Job: link a robot's forearm to the bearing that carries it and to the reducer that turns it. Distances run forward from the reducer's output face.

- Output: 62 mm across, eight M4 threads 6 mm deep on a 46 circle. A fitted spacer fills 0 to 1. The reducer's fixed case, 74 across, ends at −3, and its 26 mm shaft turns fast up to +1.
- Bearing: inner ring 70 bore, from 1 to 14. Only this bearing may centre the hub.
- Seal sleeve: 70 bore, from 14 to 31.
- Forearm: 70 mm bore from 31 to 36, then a 12 mm floor, held by M6 screws. A 4 mm pin at radius 30 sets its angle.
- Cable liner: 19 mm tube whose collar, 30 across and 9 long, sits in the hub's front.

At work, up to 480 N m bends the joint and 74 N m turns it; after a crash it is checked and may be renewed. 300 a year.

Bearing ring, seal sleeve and forearm all have a 70 mm bore, so one straight ground seat carries all three in line. The hub is turned from C45. Steel expands with the bearing ring and gives strong threads.

A 76 mm shoulder, from −2 to 1, backs the inner ring and stays 1 mm off the fixed case. Inside it, a 63 mm recess goes round the 62 mm output without touching, so the reducer cannot pull the hub off centre.

Both sets of eight screws lie on the 46 circle, turned by 22.5° to each other. That leaves 2.2 mm between an M6 thread and the sunk head of an M4. Bending pulls each M6 with at most 4 × 480 / (8 × 0.046) = 5.2 kN, well below its preload. The threads are 14 mm deep.

The 27 mm bore clears the fast shaft. It opens to 30 mm over the front 9 mm, where the liner's collar is pressed in.

CAD program (build123d, mm):

```python
"""Forearm hub."""

import math
from typing import NamedTuple
from build123d import *

class Reducer(NamedTuple):
    """Mounting sizes of a bought reducer. Its flange lies on z = 0 and its output looks toward +z."""

    flange_d: float
    flange_t: float
    pcd: float
    screws: int
    thread: int
    spigot_d: float
    spigot_h: float
    body_d: float
    body_h: float
    out_d: float
    out_h: float
    out_pcd: float
    out_screws: int
    out_thread: int
    out_depth: float


class Holes(NamedTuple):
    """Like round features on one face, whose z points out of the metal.

    kind: "drill", "ream", "tap" (blind), "tap through", "bore" (H7, with a lead-in), "pocket", "spot" (cleared up to `depth` above the face),
    "notch" (a slot that runs out away from the face's origin), or "slot" (a short, shut one that points at that origin).
    head: diameter and depth of a counterbore.
    """

    face: Plane
    at: list
    d: float
    depth: float
    kind: str = "drill"
    head: tuple = ()


def facing(origin, normal):
    """A face at origin. Its sketch stands upright, or runs along x if the face is level."""
    return Plane(origin, (1, 0, 0) if normal[2] else Vector(0, 0, 1).cross(Vector(normal)), normal)


def polar(r, angle):
    return r * math.cos(math.radians(angle)), r * math.sin(math.radians(angle))


def ring(pcd, count, start=None):
    """Points on a bolt circle; they straddle the x axis unless a start angle is given."""
    return [polar(pcd / 2, (180 / count if start is None else start) + k * 360 / count) for k in range(count)]


def grid(xs, ys):
    return [(x, y) for x in xs for y in ys]


def spigot_r(bore, play=None):
    """The radius of a spigot that slides into a bore."""
    return (bore - (play or FIT)) / 2


def square(w, h=None):
    return grid((-w / 2, w / 2), (-(h or w) / 2, (h or w) / 2))


UP = (0, 0, 1)
FRONT = (-1, 0, 0)
REAR = (1, 0, 0)
CENTRE = [(0, 0)]
FOREARM_L = 700
STOCK = 3
FIT, PRESS, LEAD_IN, EDGE = 0.04, 0.02, 0.8, 0.5  # play of a small spigot, twice the play of the bearing ring on its seat, chamfer of a bore, chamfer of a cut edge
PITCH = {3: 0.5, 4: 0.7, 5: 0.8, 6: 1, 8: 1.25, 10: 1.5, 12: 1.75, 16: 2, 20: 2.5, 25: 1.5}
CLEAR = {3: 3.4, 4: 4.5, 5: 5.5, 6: 6.6, 8: 9, 10: 11, 12: 13.5, 16: 18}
SLOT_RUN = 2
NOTCH_W, NOTCH_RUN = 4, 12  # an axis is at zero when one gauge blade enters the notches on both sides of it
J4_GEAR = Reducer(95, 8, 84, 12, 3, 74, 25.5, 74, 16, 62, 19, 46, 8, 4, 6)
NOSE_X = -151
J4_SEAT_X = -116
J4_SHAFT_D = 26
J4_OUT_X = J4_SEAT_X - J4_GEAR.out_h
ROLLER_D = 70
ROLLER_W = 13
ROLLER_SUNK = 2
ROLLER_X1 = NOSE_X + ROLLER_SUNK + ROLLER_W
J4_SHIM_T = 1
LINER_COLLAR = 30
LINER_COLLAR_L = 9
SLIDE_SCREWS = square(20, 72)
TUBE_X = -166
TUBE_R = 52
TUBE_PILOT = 5
TUBE_END_T = 12
TUBE_END_HOLE = 34
HUB_DOWEL_D = 4
HUB_DOWEL_L = 10
HUB_DOWEL_R = 30
HUB_FRONT_X = TUBE_X - TUBE_PILOT
FORK_HALF_H = 53.5
FORK_L = 280
FORK_GAP = 102
FORK_W = 130
CROTCH_X = -575
FORK_BOSS = [(49, 53), (44.5, 36.5), (0, 33)]  # as cast: radius, distance from the middle
FORK_PLAY = 1  # from each milled boss to the wrist
COVER_SCREW_PITCH = 67
LEDGE_Y = 42
BAY_W = 66
J5_CENTRES = 195
J6_CENTRES = 270
FORK_SEAT_Y = 46
FORK_BORE = 64
FORK_FLANGE_D = 84
FORK_PCD = 74
TOP_COVER_X = -480
TOP_COVER_L = 140
TOP_COVER_W = 86
TOP_COVER_Z = 55
BARREL_R = 45
BARREL_W = 76


def wrapped(circles, inset=0):
    """The outline that a cord makes round circles (x, y, radius), listed counter-clockwise."""
    circles = [(Vector(x, y), r - inset) for x, y, r in circles]
    pairs = list(zip(circles, circles[1:] + circles[:1]))
    turns = [math.degrees(math.atan2((b - a).Y, (b - a).X) - math.acos((ra - rb) / (b - a).length)) for (a, ra), (b, rb) in pairs]
    edges = []
    for k, ((a, ra), (b, rb)) in enumerate(pairs):
        span = (turns[k] - turns[k - 1]) % 360
        edges.append(Edge.make_three_point_arc(*(a + Vector(polar(ra, turns[k - 1] + span * f)) for f in (0, 0.5, 1))))
        edges.append(Edge.make_line(a + Vector(polar(ra, turns[k])), b + Vector(polar(rb, turns[k]))))
    return Face(Wire(edges))


def broken(outline, edge=EDGE):
    """The half section (r, z) of a turned piece, listed counter-clockwise, with its square outer corners chamfered."""
    points = []
    for before, here, after in zip(outline[-1:] + outline, outline, outline[1:] + outline[:1]):
        a, b = Vector(here) - Vector(before), Vector(after) - Vector(here)
        if here[0] > 0 and a.normalized().cross(b.normalized()).Z > 0.99 and min(a.length, b.length) > 2 * edge:
            points += [tuple(Vector(here) - a.normalized() * edge)[:2], tuple(Vector(here) + b.normalized() * edge)[:2]]
        else:
            points.append(here)
    return points


def half(outline, plane=Plane.XY):
    """A half section (r, z), ready to be revolved about the plane's z axis."""
    return Face(Wire.make_polygon([plane.from_local_coords((r, 0, z)) for r, z in outline]))


def spun(outline, plane=Plane.XY):
    """A half section revolved about the plane's z axis."""
    return Solid.revolve(half(outline, plane), 360, Axis(plane.origin, plane.z_dir))


def radial_slot(spot, width, runs):
    """A slot that points at the origin; the centres of its ends lie `runs` further out than the spot."""
    ends = [Vector(spot) + Vector(spot).normalized() * run for run in runs]
    return wrapped([(end.X, end.Y, width / 2) for end in ends])


def cutters(*tables):
    """The solids that tables of holes take away."""
    solids = []
    for face, at, d, depth, kind, head in tables:
        r = d / 2
        if kind in ("notch", "slot"):
            runs = (0, NOTCH_RUN) if kind == "notch" else (-SLOT_RUN / 2, SLOT_RUN / 2)
            solids += [Solid.extrude(face * radial_slot(spot, d, runs), face.z_dir * -depth) for spot in at]
            continue
        side = [(r, 0), (r, -depth)]
        if kind == "tap":
            side += [(r - PITCH[d] / 2, -depth), (r - PITCH[d] / 2, -depth - 3 * PITCH[d])]
        elif kind == "bore":
            side = [(r + LEAD_IN, 0), (r, -LEAD_IN), (r, -depth)]
        elif kind == "spot":
            side = [(r, depth), (r, 0)]
        if head:
            side = [(head[0] / 2, 0), (head[0] / 2, -head[1]), (r, -head[1]), *side[1:]]
        tool = spun([(0, side[0][1]), *side, (0, side[-1][1])])
        solids += [face.location * Pos(x, y) * tool for x, y in at]
    return solids


def clearing(tapped, top, head=(), face=Plane.XY):
    """Clearance holes that match tapped ones, in a piece that lies on `face` and is `top` thick."""
    return Holes(face.offset(top), tapped.at, CLEAR[tapped.d], top, "drill", head)


def output_threads(gear, face=Plane.XY):
    return Holes(face.offset(gear.out_h), ring(gear.out_pcd, gear.out_screws), gear.out_thread, gear.out_depth, "tap through")


def zero_notch(face, r, angle, depth):
    return Holes(face, [polar(r, angle)], NOTCH_W, depth, "notch")


FORK_FACES = [facing((-FOREARM_L + FORK_L / 2, side * FORK_W / 2, 0), (0, side, 0)) for side in (-1, 1)]
FORK_SEATS = [facing((-FOREARM_L, side * FORK_SEAT_Y, 0), (0, side, 0)) for side in (-1, 1)]
SLIDE_FACES = [facing((-FOREARM_L + centres, side * LEDGE_Y, 0), (0, side, 0)) for side, centres in ((-1, J6_CENTRES), (1, J5_CENTRES))]
TUBE_END = facing((TUBE_X, 0, 0), REAR)
TOP_COVER_FACE = facing((TOP_COVER_X, 0, TOP_COVER_Z), UP)
COVER_SCREWS = [*grid([-163 + k * COVER_SCREW_PITCH for k in range(5)], (-47, 47)), (174, 39.5), (192, 0), (174, -39.5), (-192, 0)]
HUB_FRONT = facing((HUB_FRONT_X, 0, 0), FRONT)
HUB_THREADS = Holes(HUB_FRONT, ring(J4_GEAR.out_pcd, J4_GEAR.out_screws, 0), 6, 14, "tap")
COVER_THREADS = [Holes(face, [(side * x, y) for x, y in COVER_SCREWS], 4, 10.5, "tap") for side, face in zip((1, -1), FORK_FACES)]
FOREARM_HOLES = {
    "Seat on the hub": Holes(TUBE_END, CENTRE, ROLLER_D, TUBE_PILOT, "bore"),
    "Way for the leads": Holes(TUBE_END.offset(-TUBE_PILOT), CENTRE, TUBE_END_HOLE, TUBE_END_T, "pocket"),
    "Face for the hub screws": Holes(HUB_FRONT.offset(TUBE_END_T), CENTRE, J4_GEAR.out_pcd + 11.5, STOCK, "spot"),
    "Hub screws": Holes(TUBE_END.offset(-TUBE_PILOT), HUB_THREADS.at, CLEAR[HUB_THREADS.d], TUBE_END_T),
    "Hub dowel": Holes(TUBE_END.offset(-TUBE_PILOT), [(0, HUB_DOWEL_R)], HUB_DOWEL_D, HUB_DOWEL_L / 2, "ream"),
    "J4 zero notch": zero_notch(TUBE_END, TUBE_R, 0, 8),
    "J5 zero notch": zero_notch(facing((-FOREARM_L, FORK_W / 2, FORK_HALF_H + 1), UP), 9, -90, 3),
    "Top cover screws": Holes(TOP_COVER_FACE, square(TOP_COVER_L - 16, TOP_COVER_W - 16), 4, 9, "tap"),
}
for name, side, cover, seat, slide in zip(("J6 side", "J5 side"), (-1, 1), COVER_THREADS, FORK_SEATS, SLIDE_FACES):
    in_prong = [spot for spot in cover.at if cover.face.from_local_coords(spot).X < CROTCH_X]
    FOREARM_HOLES |= {
        f"{name}: recess for the flange": Holes(seat.offset(FORK_W / 2 - FORK_SEAT_Y), CENTRE, FORK_FLANGE_D + 1, FORK_W / 2 - FORK_SEAT_Y, "pocket"),
        f"{name}: seat": Holes(seat, CENTRE, FORK_BORE, FORK_SEAT_Y - FORK_BOSS[-1][1] + 1, "bore"),
        f"{name}: inner face": Holes(facing((-FOREARM_L, side * (BARREL_W / 2 + FORK_PLAY), 0), (0, -side, 0)), CENTRE, 2 * BARREL_R + 4, STOCK + 2, "spot"),
        f"{name}: flange screws": Holes(seat, ring(FORK_PCD, 12), 3, 7, "tap through"),
        f"{name}: motor plate screws": Holes(slide, SLIDE_SCREWS, 4, LEDGE_Y - BAY_W / 2, "tap through"),
        f"{name}: cover screws": cover._replace(at=[spot for spot in cover.at if spot not in in_prong]),
        f"{name}: cover screws in the prong": Holes(cover.face, in_prong, cover.d, (FORK_W - FORK_GAP) / 2, "tap through"),
    }
HUB_L, HUB_SHOULDER_Z, HUB_SEAT_R, HUB_BORE = J4_OUT_X - HUB_FRONT_X, J4_OUT_X - ROLLER_X1, spigot_r(ROLLER_D, PRESS / 2), J4_SHAFT_D + 1
HUB_TOP = Plane.XY.offset(HUB_L)
HUB_RECESS_R = J4_GEAR.out_d / 2 + 0.5
FOREARM_HUB = broken([(HUB_BORE / 2, J4_SHIM_T), (HUB_RECESS_R, J4_SHIM_T), (HUB_RECESS_R, -2), (ROLLER_D / 2 + 3, -2), (ROLLER_D / 2 + 3, HUB_SHOULDER_Z), (HUB_SEAT_R, HUB_SHOULDER_Z), (HUB_SEAT_R, HUB_L),
                      (LINER_COLLAR / 2, HUB_L), (LINER_COLLAR / 2, HUB_L - LINER_COLLAR_L), (HUB_BORE / 2, HUB_L - LINER_COLLAR_L)], 0.3)
FOREARM_HUB_HOLES = {
    "J4 screws": clearing(output_threads(J4_GEAR), HUB_L - J4_SHIM_T, (7.5, 6), Plane.XY.offset(J4_SHIM_T)),
    "Forearm screws": HUB_THREADS._replace(face=HUB_TOP),
    "Dowel": FOREARM_HOLES["Hub dowel"]._replace(face=HUB_TOP, depth=HUB_DOWEL_L / 2 + 2),
}

with BuildPart() as hub:
    revolve(half(FOREARM_HUB), Axis.Z)
    add(cutters(*FOREARM_HUB_HOLES.values()), mode=Mode.SUBTRACT)

result = hub.part
```
